Please design the shoe that guides one end of a lift's crossbar on a sewer crawler. It runs in a straight slot, 10.2 mm wide, in a 3 mm stainless side plate, and stops the crossbar from tilting.

Datum is the M6 screw that clamps the shoe to a guide arm inside the plate; the screw's washer lies outside. The arm also has a 6 mm hole, 5 mm deep, 70 mm ahead of the screw. Arm and washer must not rub on the plate. At the ends of travel, the slot's ends come within 75.1 mm ahead of the screw and 20.1 mm behind it.

When the crawler is hoisted, the shoe presses on the slot with up to 500 N near either end, up or down. It slides 94 mm at 10 mm/s, wet and with grit. 80 a year.

A long bearing length keeps the forces low, so the shoe uses nearly all the slot allows: 85 mm between the centres of its round ends. It is 9.95 mm wide, which leaves 0.25 mm of play for grit.

Nickel silver slides on stainless steel without seizing and doesn't rust. The shoe is milled from flat bar, with its peg in one piece.

At 3.4 mm thick it stands 0.4 mm proud of the plate in all. The screw therefore clamps arm, shoe and washer together while the plate stays free.

The peg, 5.97 mm across and 4.5 mm long, enters the arm's hole and keeps the shoe in line with it. The weakest section is at the 6.1 mm screw hole. There the rear end's 500 N bends it over 15 mm: 7500 / 43 = 174 MPa, which hard-drawn bar bears.

The part in build123d (millimetres):

```python
"""Slide shoe. Runs in the side plate's slot and keeps the crossbar from tilting. It goes in from outside, with its peg in the guide arm."""

from build123d import *

SLIP = 0.03
PLATE_T = 3
JOURNAL_D = 10
FLOAT = 0.1
SLIDE_JOURNAL = PLATE_T + 4 * FLOAT
SHOE_AHEAD, SHOE_BACK, SHOE_W, SHOE_PEG = 70, 15, JOURNAL_D - 0.05, (6, 4.5)  # the first two from the screw's axis


def up(height):
    return Location((0, 0, height))


def turned(*profile):
    """A body of revolution about z from (diameter, z) corners; a third figure chamfers that corner."""
    corners, points = [Vector(p[0] / 2, p[1]) for p in profile], []
    for k, (given, here) in enumerate(zip(profile, corners)):
        beside = (corners[k - 1], corners[(k + 1) % len(corners)])
        points += [here + (other - here).normalized() * given[2] for other in beside] if len(given) > 2 else [here]
    with BuildPart() as body:
        with BuildSketch(Plane.XZ):
            with BuildLine():
                Polyline(*points, close=True)
            make_face()
        revolve(axis=Axis.Z)
    return body.part


def ring(bore, outside, height, start=0):
    return turned((bore, start), (outside, start), (outside, start + height), (bore, start + height))


def sink(tool, places):
    with Locations(*places):
        add(tool, mode=Mode.SUBTRACT)


def drill(places, diameter, depth):
    """Flat-ended or through holes, down each place's z axis."""
    sink(ring(0, diameter, depth, -depth), places)


with BuildPart() as shoe:
    with BuildSketch():
        SlotCenterPoint(((SHOE_BACK - SHOE_AHEAD) / 2, 0), (SHOE_BACK, 0), SHOE_W)
    extrude(amount=SLIDE_JOURNAL)
    with Locations((-SHOE_AHEAD, 0)):
        add(ring(0, SHOE_PEG[0] - SLIP, SHOE_PEG[1], -SHOE_PEG[1]))
    drill([up(SLIDE_JOURNAL)], 6.1, SLIDE_JOURNAL)

result = shoe.part
```
